- Passes the piston's stroke to both jaws of an air gripper. Datum: centre of the lower face, x from jaw to jaw.
- Rod from below: a tongue 6.36 mm wide enters 1.6 mm. A #10-32 button screw, 19.05 mm long, comes from above and needs 6 mm of thread in the rod.
- Jaws: a hardened Ø3.18 pin in each, at height 5.87. Over the stroke its axis moves between x 5.8 and 6.2. Jaw backlash from this joint: 0.3° at most, on an 11.7 mm lever.
- Each pin spans a fork 9.5 mm wide. With the jaws open, the fork's root comes to x 9.7 near the lower face.
- One pin may take all 355 N.
- Room above, with the screw's head: 20 mm.
- Greased but open to dust; two million cycles; 300 a year.

Wear in the pin slots would turn straight into loose jaws. With 355 N on one pin, the line contact reaches about 940 MPa. The yoke is therefore milled from plate already at 450 HB, and no later quench can warp the slots.

Each slot is 3.22 mm high, so the pin has 0.04 mm of play, or 0.2° at the jaw. The slots' roots lie 8.1 mm apart, just inside the pins' path. That leaves 1.5 mm of web beside the screw hole, the thinnest place in the piece.

The shape is a Ø19.05 round with flats 9.3 mm apart, which the forks keep from turning. A 1 mm bevel on the lower ends gives the fork roots more room. The height of 14.2 mm leaves 6.45 mm of screw in the rod, and 6.7 mm of steel above each slot.

The model, in CadQuery:

```python
"""Yoke."""

from math import cos, radians, sin, sqrt
import cadquery as cq

IN = 25.4
EDGE = 0.3  # broken edges
LEAD = 0.5  # lead-in of the pin slots
NO10_CLEAR = 5.1  # #10-32 UNF
MOUTH = 0.2  # countersink of tapped and drilled holes
PIVOT_X, PIVOT_Z = 17.5, 47.25
JAW_EDGE = 0.2
DRIVE_PIN = (-11.5, -2)
SHUT = 7
YOKE_D, YOKE_W, YOKE_TOP = 3 / 4 * IN, 9.3, 55
YOKE_H, YOKE_SLOT = 14.2, 3.22
YOKE_BEVEL = 1  # clears the roots of the forks when the jaws are wide open
YOKE_WAIST = 8.1  # between the roots of the two slots
TONGUE_W, TONGUE_H = 6.4, 1.6  # keys the rod to the yoke


def on_jaw(point, lean):
    """Where a point (x, z) of the right jaw lies in the body."""
    (x, z), a = point, radians(lean)
    return PIVOT_X + x * cos(a) + z * sin(a), PIVOT_Z - x * sin(a) + z * cos(a)


DRIVE_X, DRIVE_Z = on_jaw(DRIVE_PIN, SHUT)
YOKE_Z = YOKE_TOP - YOKE_H
YOKE_SLOT_Z = round(DRIVE_Z - YOKE_Z, 2)

# A disc with two flats
r, y = YOKE_D / 2, YOKE_W / 2
x = sqrt(r**2 - y**2)
yoke = (
    cq.Workplane("XY")
    .moveTo(x, -y)
    .threePointArc((r, 0), (x, y))
    .lineTo(-x, y)
    .threePointArc((-r, 0), (-x, -y))
    .close()
    .extrude(YOKE_H)
)
yoke = yoke.faces(">Z").edges().chamfer(JAW_EDGE)
yoke = yoke.faces("<Z").edges("%CIRCLE").chamfer(YOKE_BEVEL)
yoke = (
    yoke.faces(">Z")
    .workplane(origin=(0, 0, YOKE_H))
    .cskHole(NO10_CLEAR, NO10_CLEAR + 2 * MOUTH, 90)
)

# A slot for each drive pin, with a lead-in on both lips, and the keyway for the rod's tongue
slot_x = (YOKE_WAIST + YOKE_D) / 2
slots = (
    cq.Workplane("XZ")
    .pushPoints([(-slot_x, YOKE_SLOT_Z), (slot_x, YOKE_SLOT_Z)])
    .rect(YOKE_D, YOKE_SLOT)
    .extrude(YOKE_W, both=True)
)
keyway = cq.Workplane("XZ").rect(TONGUE_W, 2 * TONGUE_H).extrude(YOKE_W, both=True)
key_edges = (
    cq.Workplane("XZ")
    .pushPoints([(-TONGUE_W / 2, 0), (TONGUE_W / 2, 0)])
    .polygon(4, 2 * EDGE)
    .extrude(YOKE_W, both=True)
)
yoke = yoke.cut(slots).cut(keyway).cut(key_edges)
yoke = (
    yoke.edges("%CIRCLE")
    .filter(lambda e: abs(e.Center().z - YOKE_SLOT_Z) < YOKE_SLOT)
    .chamfer(LEAD)
)

result = yoke
```
